Inside a spectrophotometer's sample chamber, 112 mm long, this part carries four cuvettes through 45 mm of travel and must be stopped by the end walls 0.3 mm past each end position. From the middle of its underside (x right, y rear, z up, mm) it runs on two ground 5.92 mm stainless rods at x ±17.5, z 5; a 6 mm pull rod with an M4 end 10 mm long enters the front at x 0, z 15.5; the cell holder sits on top at z 20 with M3 screws at (-17, ±15); and a detent strip is fixed below with M3 screws at (0, ±29.6). The pull is at most 10 N, the chamber's sides are 38 mm to the left and 49 mm to the right, water or ethanol may be spilt, and 2,000 are needed each year.

The carriage has to slide freely without grease and stop in the right places. Acetal runs well on stainless steel and stands water and ethanol. A plain block sawn from 50 × 20 mm bar and drilled needs no mould at 2,000 a year.

Its length is 112 - 45 - 2 × 0.3 = 66.4 mm, so its own ends meet the walls. The left bore is 6.0 mm and guides. The right one is 6.4 mm and only keeps the block level, so a small error in the rods' spacing can't jam it. The pull acts 17.5 mm beside the guiding bore and 10.5 mm above it, so √(17.5² + 10.5²) = 20.4 mm from its axis, but over the full length that presses the bore against the rod with only 10 × 20.4 / 66.4 = 3.1 N at each end.

The pull rod's full shank enters a 6.05 mm seat 12 mm deep before the M4 thread begins. A sideways push then bears on the shank, not on the thread. The holder's screw holes are 9.5 mm deep and end about 1.6 mm above the guide bore.

The model, in CadQuery:

```python
"""Carriage."""

import cadquery as cq

DOWN = (0, 0, -1)
FRONT = (0, -1, 0)


def facing(point, way):
    return cq.Plane(origin=point, normal=way)


BEAM_Z = 95
BEAM_HEIGHT = 15
ROD_Z = 73.5
ROD_D = 6
ROD_THREAD = 10
GUIDE_Z = 63
GUIDE_PITCH = 35
GUIDE_D = 6
ROD_SEAT = 12  # the rod's full shank stands this deep in the carriage
HOLDER_FOOT = 2
CARRIAGE = (50, 66.4, 20)
CARRIAGE_TOP = BEAM_Z - BEAM_HEIGHT - HOLDER_FOOT
CARRIAGE_Z = CARRIAGE_TOP - CARRIAGE[2]
HOLDER_SCREWS, STRIP_SCREWS = [(-17, y) for y in (-15, 15)], [(0, y) for y in (-29.6, 29.6)]


def bore(place, d, depth):
    """A hole below a place, with its drill's point."""
    hole = (
        cq.Workplane("XZ")
        .polyline([(0, 0), (0, -depth - 0.3 * d), (d / 2, -depth), (d / 2, 0)])
        .close()
        .revolve(360, (0, 0), (0, 1))
    )
    return cq.Workplane(obj=hole.val().moved(place.location))


carriage = cq.Workplane("XY").box(*CARRIAGE, centered=(True, True, False))
for s, d in ((-1, GUIDE_D), (1, GUIDE_D + 0.4)):  # one bore guides, the other only keeps it level
    guide = cq.Workplane("XZ", origin=(s * GUIDE_PITCH / 2, 0, GUIDE_Z - CARRIAGE_Z))
    carriage = carriage.cut(guide.circle(d / 2).extrude(CARRIAGE[1], both=True))

mouth = facing((0, -CARRIAGE[1] / 2, ROD_Z - CARRIAGE_Z), FRONT)
carriage = carriage.cut(bore(mouth, 4, ROD_SEAT + ROD_THREAD + 3))
carriage = carriage.cut(cq.Workplane(mouth).circle((ROD_D + 0.05) / 2).extrude(-ROD_SEAT))

for x, y in HOLDER_SCREWS:
    carriage = carriage.cut(bore(cq.Plane(origin=(x, y, CARRIAGE[2])), 3, 9.5))
for x, y in STRIP_SCREWS:
    carriage = carriage.cut(bore(facing((x, y, 0), DOWN), 3, 9))

result = carriage
```
